- Soft half of a pressure cooker's relief valve. It holds a plastic pin that must pop up if the normal outlet blocks.
- Datum: outer skin of the lid; heights along the valve's axis.
- Lid: 3 mm sheet, domed to a radius of 168 mm outside, with a 12 mm hole, reachable from both sides. The body is fitted by hand, without other pieces.
- Pin: 9.5 mm button whose underside rests at +0.8. Below it come a 6 mm neck down to −0.3 and a 7.2 mm bead, widest at −1.1. Further down are ribs 5.4 mm wide, and a barb 10 mm wide at −10.5 that must catch after 5 mm of lift.
- Tight at 80 kPa and 117 °C. The pin lets go between 120 and 200 kPa, and can be pressed back.
- 200,000 a year.

A rubber lip can be both seal and spring. The body is compression-moulded in silicone of 60 Shore A, with a lip 1 mm thick round a 5.8 mm hole. The pin's 6 mm neck stretches it slightly, which seals. To escape, the 7.2 mm bead must stretch it by about a quarter. I expect that at 140 to 175 kPa; it depends on hardness and lip thickness, so first mouldings must prove it.

A groove holds the body in the lid. It is 2.7 mm high at its root for 3 mm sheet, and 12.3 mm across for the 12 mm hole, so it grips both ways. The head outside is 20 mm across. The foot inside is 16 mm and chamfered, so it can be pushed through.

Under the lip the bore opens to 8.6 mm, which gives the bead room. It narrows to 6.6 mm at the foot, 5.5 mm below the skin. There the barb catches after 5 mm.

The part in CadQuery (millimetres):

```python
"""Safety valve body."""

import cadquery as cq

sheet = 3
grommet_d = 20
grommet_h = 2.5
button_d = 9.5
safety_hole, grommet_grip, grommet_bore, grommet_foot, foot_d, foot_bore = 12, 0.15, 8.6, 5.5, 16, 6.6
lip_d, lip_t, button_z = 5.8, 1, 0.8

r, bore, neck, well, lip = grommet_d / 2, grommet_bore / 2, safety_hole / 2 + grommet_grip, button_d / 2 + 0.5, lip_d / 2
section = (
    cq.Sketch()
    .polygon([
        (foot_bore / 2, -grommet_foot), (foot_d / 2 - 1.5, -grommet_foot), (foot_d / 2, -sheet - 1.5), (foot_d / 2, -sheet - 0.1),
        (neck, -sheet + 0.1), (neck, -0.2), (r, -0.5), (r, grommet_h - 0.7), (well, grommet_h), (well, button_z),
        (lip, button_z), (lip, button_z - lip_t), (bore, button_z - lip_t - 0.4),  # the lip
        (foot_bore / 2, -grommet_foot),
    ])
    .vertices(cq.selectors.NearestToPointSelector((r, grommet_h, 0)))
    .fillet(1)
    .reset()
)
body = cq.Workplane("XZ").placeSketch(section).revolve(360, (0, 0, 0), (0, 1, 0))

result = body
```
